This hollow link joins the first two drives of a robot arm at a right angle. The datum is the crossing of their axes.

The vertical drive seats on a face 226 mm below it, the level one on a face 170 mm to the side. Both drives are alike: a Ø170.9 spigot, then a body up to Ø170 reaching 104 mm in, boards Ø104 to 147 mm, and plugs 24 mm beyond. Sixteen M6 screws on Ø184 reach 10 mm past the face. The neighbouring links are Ø210.

A fitter must reach the boards and both bores with straight tools, and the access must close to IP65. Inside, a cover's bridge needs two M4 threads 160 mm apart, and an earth lug a third. A braked stop puts 1,560 N m about either axis. 500 a year.

A curved, closed shell with two machined seats suits a cored sand casting in A356: the core makes the inside, and 500 a year would not repay a large die.

The skin is Ø210 at both ends, flush with the neighbours, with a 7 mm wall. Each end is cast solid for 20 mm and bored Ø171 to centre its drive. Sixteen M6 threads are 12 mm deep. At 10 kN each and a friction of 0.15 they hold 16 × 10 × 0.15 × 92 = 2,200 N m, above the 1,560 asked.

For access the back of the bend is cut off at 45°, 3 mm beyond the axes' crossing. That leaves a flat rim about 290 × 200 mm, through which a straight driver sees both bores, and which a gasket can seal.

Cast ears inside the opening carry the M4 threads: two at ±80 mm for the bridge, one beside them for the earth. Only ends, rim and holes are machined; the skin is painted.

The part in CadQuery (millimetres):

```python
"""Shoulder. The origin is the crossing of the drives' axes; x points down, y toward the level drive's seat."""

import math
import cadquery as cq

SHOULDER_H = 386
FOOT_H = 160  # the vertical drive's seat above the face on which the robot stands
SEAM_X = SHOULDER_H - FOOT_H
SEAM_Y = 170

# the bend and its skin
R = 105
BEND = 150  # where the bend ends on either leg
FULL = 2.7
WALL = 7
SLANT = 45
LIFT = 3
ROUND, CHEEKS = math.sqrt(0.5), 0.27  # fullness of a circle's quarter; what the cheeks add, so that a cap is a rounded square

# the cover's bridge and its ears
BRIDGE_SPAN = 160
BRIDGE_WIDTH = 18
BRIDGE_SCREW = 4
EARTH_EAR = (25, 80)  # in the cover's opening
EAR_SPOTS = [(0, BRIDGE_SPAN / 2), (0, -BRIDGE_SPAN / 2), EARTH_EAR]

# the drives' seats
LEDGE = 20
LEDGE_BORE = 170 + 1
SEAT_SCREW, SEAT_CIRCLE, SEAT_COUNT = 6, 184, 16
SEAT_THREAD = 12
PITCH = {4: 0.7, 6: 1}
POINT = math.tan(math.radians(20)) / 2  # a 140 degree drill's point, per diameter


def polar(r, angle):
    return r * math.cos(math.radians(angle)), r * math.sin(math.radians(angle))


def circle_of(d, count):
    """Evenly spaced spots; they straddle the x axis."""
    return [polar(d / 2, 180 / count + 360 * k / count) for k in range(count)]


def turned(profile):
    """(r, z) corners, turned about z."""
    return cq.Workplane("XZ").polyline(profile).close().revolve(360, (0, 0), (0, 1)).val()


def tapped_holes(plane, d, spots, depth):
    """Tapped holes down from a plane; the drill goes two pitches deeper than the thread."""
    drill = round(d - PITCH[d], 1)
    end = depth + 2 * PITCH[d]
    tool = turned([(0, 0), (d / 2, 0), (d / 2, -depth), (drill / 2, -depth), (drill / 2, -end), (0, -end - POINT * drill)])
    return cq.Workplane(plane).pushPoints(spots).eachpoint(lambda loc: tool.moved(loc), True)


def conic(start, corner, end, full):
    """A conic arc, tangent to the lines to its corner: a stretched arc of the unit circle."""
    c, s = full, math.sqrt(1 - full ** 2)
    arc = cq.Edge.makeThreePointArc(cq.Vector(c, -s, 0), cq.Vector(1, 0, 0), cq.Vector(c, s, 0))
    middle = (start + end) * 0.5
    u = (corner - middle) * (1 / (1 / c - c))
    v = (end - start) * (0.5 / s)
    n = u.cross(v).normalized()
    o = middle - u * c
    return arc.transformGeometry(cq.Matrix([
        [u.x, v.x, n.x, o.x],
        [u.y, v.y, n.y, o.y],
        [u.z, v.z, n.z, o.z],
    ]))


def oval(inner, outer, half, back=ROUND, front=ROUND):
    """Four conic quarters through two opposite points, reaching half across to each side."""
    middle = (inner + outer) * 0.5
    across = cq.Vector(0, 0, half)
    return cq.Wire.assembleEdges([
        conic(inner, inner + across, middle + across, front),
        conic(middle + across, outer + across, outer, back),
        conic(outer, outer - across, middle - across, back),
        conic(middle - across, inner - across, inner, front),
    ])


def bend_section(t, wall=0):
    """The section at t, from 0 on the X leg to 1 on the Y leg, wall inside the skin."""
    r = R - wall
    outer = cq.Vector((BEND + r) * (1 - t) ** FULL - r, (BEND + r) * t ** FULL - r, 0)
    inner = cq.Vector((BEND - r) * (1 - t) ** 2 + r, (BEND - r) * t ** 2 + r, 0)
    cheek = CHEEKS * (math.sin(2 * math.pi * t) * math.sin(math.pi * t)) ** 2
    return oval(inner, outer, r, ROUND + cheek)


def link_body(wall=0):
    """The skin as one solid, or what lies wall inside it."""
    tip = R - wall
    end = oval(cq.Vector(SEAM_X, tip, 0), cq.Vector(SEAM_X, -tip, 0), tip)
    x_leg = cq.Solid.makeLoft([bend_section(0, wall), end], True)
    bend = cq.Solid.makeLoft([bend_section(k / 16, wall) for k in range(17)])
    y_leg = cq.Solid.extrudeLinear(bend_section(1, wall), [], cq.Vector(0, SEAM_Y - BEND, 0))
    return cq.Workplane(obj=x_leg).union(cq.Workplane(obj=bend)).union(cq.Workplane(obj=y_leg))


def bulkhead():
    """What is cast solid at an end; it runs into the wall on a slope."""
    r = R - WALL
    return turned([(0, 1), (r + 30, 1), (r + 30, 11 - LEDGE), (r + 1, -LEDGE - 5), (r - 4, -LEDGE), (0, -LEDGE)])


def lug(x, y):
    """An ear inside the cover's opening, for its bridge or the earth."""
    side = math.copysign(1, y)
    root = cq.Plane(origin=(x, y - side * (BRIDGE_SCREW + 2), -4), xDir=(1, 0, 0), normal=(0, side, 0))
    outline = cq.Sketch().rect(BRIDGE_WIDTH - 2, 22).vertices().fillet(3)
    return cq.Workplane(root).placeSketch(outline).extrude(30, taper=-3).val()


out = cq.Vector(*polar(1, 270 - SLANT), 0)
cover = cq.Plane(origin=out * LIFT, xDir=cq.Vector(*polar(1, -SLANT), 0), normal=out)
ends = [cq.Plane.named("YZ", (SEAM_X, 0, 0)), cq.Plane.named("ZX", (0, SEAM_Y, 0))]

room = link_body(WALL)
for end in ends:
    room = room.cut(cq.Workplane(obj=bulkhead().moved(end.location)))
for x, y in EAR_SPOTS:
    room = room.cut(cq.Workplane(obj=lug(x, y).moved(cover.location)))

piece = link_body().cut(room)

# the cover's opening
piece = piece.cut(cq.Workplane(cover).rect(4 * R, 3 * R).extrude(R))
piece = piece.cut(tapped_holes(cover, BRIDGE_SCREW, EAR_SPOTS, 10))

# the seats
bore = turned([(0, 0), (LEDGE_BORE / 2 + 0.5, 0), (LEDGE_BORE / 2, -0.5), (LEDGE_BORE / 2, -LEDGE), (0, -LEDGE)])
for end in ends:
    piece = piece.cut(cq.Workplane(obj=bore.moved(end.location)))
    piece = piece.cut(tapped_holes(end, SEAT_SCREW, circle_of(SEAT_CIRCLE, SEAT_COUNT), SEAT_THREAD))

result = piece
```
